Design the lower pivot of a lamp carrier that turns 180° about a vertical axis. It joins the carrier to its bearing and to its gearmotor. Measure from the outer face of the carrier's end plate, downward along the axis.

- The end plate has three 4.5 mm holes at (−12, −10.5), (0, −16) and (12, −10.5) mm from the axis. M4 screws come from its far side.
- A fixed shelf lies at 20 to 25 mm, with a 29 mm hole. The pivot drops through it with its bearing already on.
- The bearing is a 6902 (15 × 28 × 7 mm), at 26 to 33 mm. Its inner ring is 19.2 mm across at the face.
- The motor's 8 mm shaft reaches up to 30 mm. It has a flat 3 mm from its axis along the top 12 mm. The motor's face is at 44 mm.
- Loads: about 25 N of weight and 3 N m at most.
- Peroxide mist reaches it. 600 a year.

Everything but the drive hole and the screws is round, so this is a turned part. Stainless 303 cuts well and needs no coating in the mist.

- **Flange:** 40 mm across and 5 mm thick, with three M4 threads for the end plate's screws.
- **Stem:** 19 mm across down to 26 mm. Its shoulder bears on the bearing's inner ring only, and it passes the shelf's hole freely.
- **Journal:** 15.01 mm, a light press fit for the bearing. It ends at 41 mm with a 0.5 mm lead-in, 3 mm short of the motor.
- **D-hole:** 8.08 mm with its flat at 3.04 mm, so the shaft slips in. An 11 mm bore from the flange leaves just 11 mm of D to cut.

At 3 N m the flat sees 3,000 / 1.77 = 1.7 kN on half its width, 2.65 × 11 mm. That is 58 MPa on average, which the steel carries easily.

The shaft's flat ends in a step at 42 mm. A D-hole that ran just as far would have no room lengthwise: with any scatter in the heights the pivot could land on the step, and the carrier's weight would then bear on the motor's shaft instead of the bearing. So the journal ends at 41 mm, lead-in included, which leaves a gap of 1 mm.

The part in CadQuery (millimetres):

```python
"""Carrier pivot. The lower pivot: its D-hole takes the worm gearmotor's shaft.

Drawn upside down: z = 0 is the end plate's outer face, and z points down in use.
"""

import math

import cadquery as cq

LEAD_IN = 0.5
PIVOT_BEARING = (15, 28, 7)
TOP_Z = (1055, 1060)
CARRIER_Z = 726
PLATE_T = 6
PLATE_Z = 303  # from the carrier's middle to each end plate
PIVOT_FLOAT = 1
PIVOT_BORE = 11
PIVOT_SCREWS = [(-12, -10.5), (0, -16), (12, -10.5)]


def turned(points):
    """A solid of revolution about z from (radius, z) corners."""
    return cq.Workplane("XZ").polyline(points).close().revolve(360, (0, 0, 0), (0, 1, 0))


def pivot_line():
    journal, seat = PIVOT_BEARING[0] / 2 + 0.005, TOP_Z[1] + PIVOT_FLOAT - CARRIER_Z - PLATE_Z - PLATE_T
    return [(PIVOT_BORE / 2, 0), (20, 0), (20, 5), (9.5, 5), (9.5, seat), (journal, seat), (journal, seat + 14.5), (journal - LEAD_IN, seat + 15), (3, seat + 15), (3, seat + 4), (PIVOT_BORE / 2, seat + 4)]  # ends 1 mm short of the step on the motor's shaft


blank = turned(pivot_line())

half_flat = math.sqrt(4.04**2 - 3.04**2)
d_hole = (
    cq.Workplane("XY")
    .moveTo(3.04, -half_flat)
    .lineTo(3.04, half_flat)
    .threePointArc((-4.04, 0), (3.04, -half_flat))
    .close()
    .extrude(50)
)
screw_holes = cq.Workplane("XY").pushPoints(PIVOT_SCREWS).circle(4 / 2).extrude(5)

pivot = blank.cut(d_hole).cut(screw_holes)

result = pivot
```
